Behind two stacked cassettes, this plate stops them and carries their magnet slugs, 25 V spring pins, circuit boards and temperature leaves, within reach of buffer splashes. It hangs between side walls, 152 mm apart at their rails and 163 mm over their outsides, in slots 2.75 x 24.25 mm centred 47 and 95 mm above the base and 3.75 mm behind the lower cassette's landing face; the upper one lands 3.3 mm further forward. Contact lines lie 37.5 and 86.7 mm up, and from each line, the bay's middle and that cassette's landing face, 9.8 mm slugs (16.5 mm long plus a 12 x 3.9 mm head) sit at x ±50, 0.3 mm back; 4 mm pin barrels at x ±4.5 and ±22 run from a board 21 mm back to 3 mm in front; board screws are at x ±34; a 13 mm wide leaf is screwed on at x 18, 14 mm down and 15 mm back, and runs forward 21 mm down; magnets pull 21 N, pins push 4.9 N; 1,500 yearly.

Every boss, sleeve and window here runs front to back, so the plate can be injection moulded with a straight pull. PC-ABS V0 insulates the pins and resists flame, and 1,500 a year pay for the mould.

The plate is 2.5 mm thick, with three ribs 4 mm deep across its rear. Its tabs enter the side walls' slots, so it needs no screws of its own.

Bosses of 14 mm round the slugs are also the stops. They take 21 - 4.9 = 16 N per cassette, 8 N each, and keep the magnets 0.3 mm off the steel. The upper ones reach 3.3 mm further forward than the lower ones. Behind each boss 4.2 mm remains before the board. The slug's 3.9 mm head is caught there without glue.

Sleeves with 4.6 mm bores surround the front of the pin barrels and steady them. Other bosses set the height of boards and leaves. The leaf passes through a window 13.4 mm wide, which leaves 0.2 mm a side and keeps it from turning on its single screw.

The model, in build123d:

```python
"""Bay back. Seen from the front, x runs to the left, against the brief's x; y runs up from 31 mm below the base, z to the rear from the plate's front face."""

from math import radians, tan
from build123d import *

DRAFT = 1
LEAST_DRAFT = 0.6
PILOT_3 = 2.4
BAY_PITCH = 49.2
SETBACK = 3.3
BAYS = [Vector(0, -28 - k * SETBACK, 45.5 + k * BAY_PITCH) for k in (0, 1)]
SKIN = 2.5
SIDE_X = 79
RAIL = 3
BACK = Plane((0, 75, 0), x_dir=(-1, 0, 0), z_dir=(0, 1, 0))
BACK_TABS, BACK_TAB_H = (78, 126), 24
PINS_X = (-22, -4.5, 4.5, 22)
CONTACT_Z = 23
MAGNET_X = 50
PIN_L = 24
PIN_OUT = 6
SLUG_D = 9.8
SLUG_L = 16.5
MAGNET_GAP = 0.3
CONTACT_SCREW_X = 34
MAGNET_Y = 100.5
TAB_Y = 91.5
LEAF_X = 18
LEAF_W = 13
LEAF_FOOT = 115.5
LEAF_SCREW_Z = 9


def prism(width, length, z0, z1, radius=0, draft=DRAFT):
    """A drafted block, width x length at z0, that narrows toward z1."""
    with BuildPart() as p:
        with BuildSketch(Plane((0, 0, z0), x_dir=(1, 0, 0), z_dir=(0, 0, z1 - z0))):
            RectangleRounded(width, length, radius) if radius else Rectangle(width, length)
        extrude(amount=abs(z1 - z0), taper=draft)
    return p.part


def peg(d, z0, z1, draft=DRAFT):
    """A drafted boss or core pin that stands on z0 and is d across at its tip, z1."""
    plane, h = Plane((0, 0, z0), x_dir=(1, 0, 0), z_dir=(0, 0, z1 - z0)), abs(z1 - z0)
    return Solid.make_cone(d / 2 + h * tan(radians(draft)), d / 2, h, plane) if draft else Solid.make_cylinder(d / 2, h, plane)


def bore(d, mouth, end):
    """A cored hole that narrows from its mouth, d across at half its depth."""
    return peg(d - abs(end - mouth) * tan(radians(LEAST_DRAFT)), mouth, end, LEAST_DRAFT)


def dock(bay, y):
    """A place on a bay's contact line, y behind the cassette's origin (MAGNET_Y before its landing face), in the bay back's coordinates."""
    return Vector(0, bay.Z + CONTACT_Z, bay.Y + y - BACK.origin.Y)


BOARD_AT = TAB_Y + PIN_OUT + PIN_L

width = 2 * (SIDE_X - RAIL) - 0.2
with BuildPart() as p:
    with BuildSketch():
        with Locations((0, 90)):
            RectangleRounded(width, 102, 2)
        with Locations(*[(0, z) for z in BACK_TABS]):
            RectangleRounded(2 * (SIDE_X + SKIN + 1), BACK_TAB_H, 1)
    extrude(amount=SKIN)
    with Locations((0, 41), (0, 87), (0, 133)):
        add(prism(width - 6, 1.6, SKIN, SKIN + 4))
    for bay in BAYS:
        stop, sleeve, board, foot = (dock(bay, y).Z for y in (MAGNET_Y, TAB_Y + PIN_OUT, BOARD_AT, LEAF_FOOT))
        seat = stop + MAGNET_GAP + SLUG_L
        with Locations((0, bay.Z + CONTACT_Z)):
            with GridLocations(2 * MAGNET_X, 0, 2, 1):  # slug bosses, which stop the cassette
                add([peg(14, 0, stop), peg(14, SKIN, seat)])
                add([peg(SLUG_D + 0.25, face, SKIN) for face in (stop, seat)], mode=Mode.SUBTRACT)
            with Locations(*[(x, 0) for x in PINS_X]):  # pin sleeves
                add(peg(7, 0, sleeve))
                add(bore(4.6, sleeve, SKIN), mode=Mode.SUBTRACT)
            with GridLocations(2 * CONTACT_SCREW_X, 0, 2, 1):
                add(peg(6.5, SKIN, board))
                add(bore(PILOT_3 - 0.1, board, SKIN), mode=Mode.SUBTRACT)
        with Locations((-LEAF_X, bay.Z + LEAF_SCREW_Z)):  # the sensor leaf's boss, over a window that keeps it from turning
            add(peg(6.5, SKIN, foot))
            add([bore(PILOT_3, foot, 0), Pos(0, -7.8) * prism(LEAF_W + 0.4, 7.4, SKIN, 0)], mode=Mode.SUBTRACT)

result = p.part
```
